Two small servos on a robot's forearm each drive a belt, and each needs a mount that can be shifted to tension it. Design that mount; it serves both, so 200 a year.

Use the motor's axis as datum, with x along the belt. The motor stands on top, shaft down: 40 mm square, Ø30 pilot 2.5 mm high, flange 5 mm thick, with M4 clearance holes on Ø46 at 45° to its sides. The motor's screws are M4 x 10, on spring washers 1.2 mm thick. Below lies an 8 mm deck with a gap 37 mm wide, through which shaft and pulley hang. The deck has M4 threads at x = ±12, y = ±26 when the motor is in mid-position. Sheet-metal walls stand at y = ±32. One of the belts drives a screw nut, whose Ø64 flange lies level with the mount; its rim begins 23.8 mm from that motor's axis, in mid-position, toward the nut.

The belt runs 14.5 mm below the deck's top and is set with a pull of 80 N. About 3 mm of adjustment each way is enough. The clamping screws must be reachable from above with the motor in place.

A flat plate bridges the gap in the deck: 42 x 63 mm, laser-cut from 5 mm mild steel and zinc plated. The belt tips it with only 80 N x 14.5 mm = 1.2 N m, so thread depth matters more than strength. Steel gives the motor's M4 screws a sound hold, though they reach only 3.8 mm into it.

The four clamping screws pass through 4.5 mm slots whose end centres are 6 mm apart, giving 3 mm each way. Only toward the screw nut does the plate's end meet the flange sooner, after 2.8 mm; that is enough, as the belt is tensioned by drawing the motor the other way. At y = ±26 their 7 mm heads start 22.5 mm from the axis. That is 2.5 mm clear of the motor's side, so a key reaches them from above. The plate's width follows from that and leaves half a millimetre to each wall.

The middle hole is 30.3 mm, a loose fit on the pilot, because the belt's tension sets the position here. Two tapped holes, diagonally opposite, hold the motor.

CAD program (build123d, mm):

```python
"""Motor plate."""

import math
from functools import cache
from build123d import *

FLANGE_40 = (40, 30, 2.5, 46, 5, 4, 25)
DECK_ROW = 26
SLED_L, SLED_W, SLED_T, SLED_HOLE, SLED_TRAVEL = 42, 63, 5, 12, 6
UP = (Align.CENTER, Align.CENTER, Align.MIN)
CUT = Mode.SUBTRACT
CENTRE = [(0, 0)]
CLEAR = {2.5: 2.9, 3: 3.4, 4: 4.5, 5: 5.5, 6: 6.6, 8: 9}


def ring_of(d, count, start=0):
    return at_angles(d, [start + k * 360 / count for k in range(count)])


def at_angles(d, angles):
    return [(d / 2 * math.cos(math.radians(a)), d / 2 * math.sin(math.radians(a))) for a in angles]


def corners(x, y):
    return [(i * x, j * y) for i in (-1, 1) for j in (-1, 1)]


def boss(d, z0, z1, points=CENTRE, plane=Plane.XY, mode=Mode.ADD):
    with Locations(*[plane.location * Pos(x, y, min(z0, z1)) for x, y in points]):
        Cylinder(d / 2, abs(z1 - z0), align=UP, mode=mode)


def hole(d, z0, z1, points=CENTRE, plane=Plane.XY):
    boss(d, z0, z1, points, plane, CUT)


def rounded_box(w, d, r, z0, z1, points=CENTRE, mode=Mode.ADD):
    with BuildSketch(Plane.XY.offset(z0)) as sketch:
        with Locations(*points):
            RectangleRounded(w, d, r)
    extrude(sketch.sketch, amount=z1 - z0, mode=mode)


def slots(width, length, angle, points, z0, z1):
    """Slotted holes; length is between the centres of their ends."""
    with BuildSketch(Plane.XY.offset(z0)) as sketch:
        with Locations(*points):
            SlotCenterToCenter(length, width, rotation=angle)
    extrude(sketch.sketch, amount=z1 - z0, mode=CUT)


SLED_SCREWS = corners(SLED_HOLE, DECK_ROW)
SMALL_SERVO_HOLES = ring_of(FLANGE_40[3], 2, 45)


@cache
def make_motor_plate():
    with BuildPart() as plate:
        rounded_box(SLED_L, SLED_W, 2, 0, SLED_T)
        hole(FLANGE_40[1] + 0.3, 0, SLED_T)
        hole(4, 0, SLED_T, SMALL_SERVO_HOLES)
        slots(CLEAR[4], SLED_TRAVEL, 0, SLED_SCREWS, 0, SLED_T)
    return plate.part


result = make_motor_plate()
```
